- Job: the first length of cloth along the back of the ring finger in a powered therapy glove. It carries the seats of an air actuator over the knuckle.
- Datum: x along the finger from the first seat's middle, y toward the little finger, z = 0 on the outer face. Millimetres.
- The knuckle is at x 20, 9 below the face, and bends 80 degrees.
- Seats 15.4 wide are sewn on at x 0, 13.5, 27 and 40.5, each 5 long; the first has a heel back to x -15. Each may lift with 13 N.
- The glove's back piece lies underneath up to about x 9.
- The next length, 23 wide, joins midway between the seats at x 40.5 and 54.
- The little finger's cloth has its edge at y 18 beside x 11, y 21 beside x 26 and y 23 beside x 39.5. At these places it stands 3, 7 and 10 above z = 0. The gap must be closed.
- 20,000 a year; sewing time is short.

When the knuckle bends 80 degrees, cloth 9 mm above its axis must grow by 9 x 1.40 = 12.6 mm, yet it may not give sideways or the seats would lift. I use 2 mm padded cloth with one-way stretch and cut it with the stretch along the finger.

Behind x 9 the panel lies on the glove's back, so it needs only a tongue 14 mm wide to be sewn down with the first seat. From there on it is 23 mm wide, which leaves 3.8 mm beside each seat. On the little finger's side a web reaches out between x 9 and 39.5, up to the neighbour's edge. From y 11.5 the way up to that edge is √(6.5² + 3²) = 7.2 mm at x 11, √(9.5² + 7²) = 11.8 mm at x 26 and √(11.5² + 10²) = 15.2 mm at x 39.5. A web cut straight at y 21 has only 9.5 mm and does not stretch sideways, so it falls 2.3 and 5.7 mm short at the last two. I therefore slant the web's outer edge from y 21.5 at x 9 to y 30 at x 39.5, which includes a lap of about 3 mm for the seam. Being part of the panel, it saves a separate gusset and its seam.

The front edge is at x 49.75. That gives a 5 mm lap centred at x 47.25, clear of the seats on both sides. The part is flat and is die cut in one stroke.

The model, in CadQuery:

```python
"""Ring knuckle panel."""

import cadquery as cq

PITCH = 13.5
HEEL = 15
CLOTH = 2
PANEL_W = 23
TONGUE_W = 14
FINGER_JOINTS = (("MCP", 20, 80), ("PIP", 61, 90), ("DIP", 88, 60))
LAP = 5
LAPS = [(x // PITCH - 0.5) * PITCH for _, x, _ in FINGER_JOINTS[1:]]


def both_sides(half):
    return half + [(x, -y, *r) for x, y, *r in half[::-1]]


def knuckle_outline(start, web):
    """It has its full width from x = start. A web (reach at start, end, reach at end) spreads toward the little finger, and is sewn to the next digit."""
    half, tongue = PANEL_W / 2, TONGUE_W / 2
    points = both_sides([(-HEEL, tongue, 2), (start, tongue), (start, half, 2), (LAPS[0] + LAP / 2, half)])
    points[2:3] = [(start, web[0], 2), (web[1], web[2], 2), (web[1], half, 1)]
    return points


# The ring finger's web slants as the little finger's edge draws away and rises, and laps it by about 3
points = knuckle_outline(9, (21.5, 39.5, 30))

part = cq.Workplane("XY").polyline([p[:2] for p in points]).close().extrude(-CLOTH)
for x, y, radius in (p for p in points if len(p) == 3):
    part = part.edges(cq.selectors.NearestToPointSelector((x, y, -CLOTH / 2))).fillet(radius)

result = part
```
